In a small air slide, one guide shaft also carries air to the far end. Distances run from the outer face of the near plate.

- 0 to 10: near plate, 8.0 mm bore, clamped round the shaft. The shaft's end is flush at 0 and takes an M5 x 0.8 air fitting.
- 10 to 282: free span. Bronze bushes of 8.03 mm slide here and want 0.06 mm of play. Load 9.4 N at mid-span, sag under 0.2 mm.
- 282 to 285.3: 8.0 mm seat in the far plate, with an O-ring of 8 mm bore and 1 mm cord. The shaft is pulled up against the seat's aluminium floor.
- Beyond the floor: M6 x 0.75 thread, 9 deep. Air leaves sideways through a drilling centred at 294, which must stay open.
- Air 0.7 MPa, proof 1.05 MPa, 11.3 cm³/s.

Yearly need: 3,000.

A 2.5 mm hole through 293 mm would be 117 diameters deep, so I start from thick-walled C45 tube and drill only the port. Air at 11.3 cm³/s moves through it at about 2.3 m/s.

The outside is ground to 7.95 mm and chromed to 7.97, for 0.06 mm of play. The small bore hardly weakens it: sag is about 0.10 mm.

The far end has a shoulder at 285.3 mm and a 7.7 mm spigot, made of a 5 mm neck 1.2 long and 6.5 mm of M6 x 0.75. It ends at 293, so the air drilling stays open. At 2 N m the shoulder presses with about 1,670 N on 13.4 mm², or 125 MPa, which the aluminium bears. A taper of 0.25 over 0.7 mm leads this end through the O-ring.

The near end is tapped M5, 6 mm deep. Two flats, 7 mm across and 3 mm long, take the spanner and then disappear into the near plate.

The model, in FreeCAD:

```python
"""Hollow shaft."""

import FreeCAD as App
import Part
from FreeCAD import Vector
from math import radians, tan

STROKE = 230
CARRIAGE_L, STOP_PROUD = 40, 1
HALF_GAP = (STROKE + CARRIAGE_L) / 2 + STOP_PROUD
M5 = (5, 0.8, 4.2)
M6_FINE = (6, 0.75, 5.25)
EDGE, TAP_EDGE, POINT = 0.3, 0.1, 140
SHAFT_D = 8
SEAL_LEAD, SEAL_LEAD_R = 0.7, 0.25  # lead-ins for the seals
SHAFT_PLAY = 0.05
SHAFT_LEAD = 0.4
SHAFT_R = (SHAFT_D - SHAFT_PLAY) / 2
AIRWAY_D, PORT_TAP, PORT_DRILL = 2.5, 6, 8  # the shaft is hollow and has an M5 x 0.8 port in its near end
SPIGOT_L, NECK_D, NECK_L = 7.7, 5, 1.2  # its threaded spigot takes 2 N m, and its shoulder bears that with 125 MPa
FLATS_AF, FLATS_L = 7, 3  # spanner flats
THIN_T = 10
GLAND_AT = 1.2
GLAND_W = 1.4
HOLLOW_SEAT = GLAND_AT + GLAND_W + SEAL_LEAD
HOLLOW_L = 2 * HALF_GAP + THIN_T + HOLLOW_SEAT
Z = Vector(0, 0, 1)


def point_length(d):
    """Length of a drill's point."""
    return d / 2 / tan(radians(POINT / 2))


def turned(points):
    """A solid of (radius, height) corners, revolved about the Z axis."""
    corners = [Vector(r, 0, z) for r, z in points]
    section = Part.Face(Part.makePolygon(corners + corners[:1]))
    return section.revolve(Vector(0, 0, 0), Z, 360)


def hole(piece, d, depth, pointed=False, mouth=0.0):
    """Cuts a round hole up into the piece from its near end, flat or pointed at the bottom, its mouth chamfered."""
    r = d / 2
    rim = [(r + mouth, 0), (r, mouth)] if mouth else [(r, 0)]
    return piece.cut(turned([(0, 0), *rim, (r, depth), (0, depth + pointed * point_length(d))]))


def tapped(piece, thread, depth, drilled):
    """Cuts a tapped hole into the piece."""
    piece = hole(piece, thread[2], drilled, pointed=True)
    return hole(piece, thread[0], depth, mouth=TAP_EDGE)


SPIGOT_R = M6_FINE[0] / 2
END = HOLLOW_L + SPIGOT_L

shaft = turned([
    (0, 0),
    (SHAFT_R - EDGE, 0),
    (SHAFT_R, EDGE),
    (SHAFT_R, HOLLOW_L - SEAL_LEAD),
    (SHAFT_R - SEAL_LEAD_R, HOLLOW_L),
    (NECK_D / 2, HOLLOW_L),
    (NECK_D / 2, HOLLOW_L + NECK_L),
    (SPIGOT_R, HOLLOW_L + NECK_L),
    (SPIGOT_R, END - SHAFT_LEAD),
    (SPIGOT_R - SHAFT_LEAD, END),
    (0, END),
])
shaft = hole(shaft, AIRWAY_D, END)
shaft = tapped(shaft, M5, PORT_TAP, PORT_DRILL)
for y in (FLATS_AF / 2, -FLATS_AF / 2 - SHAFT_D):
    shaft = shaft.cut(Part.makeBox(SHAFT_D, SHAFT_D, FLATS_L, Vector(-SHAFT_D / 2, y, 0)))

result = shaft
Part.show(result)
```
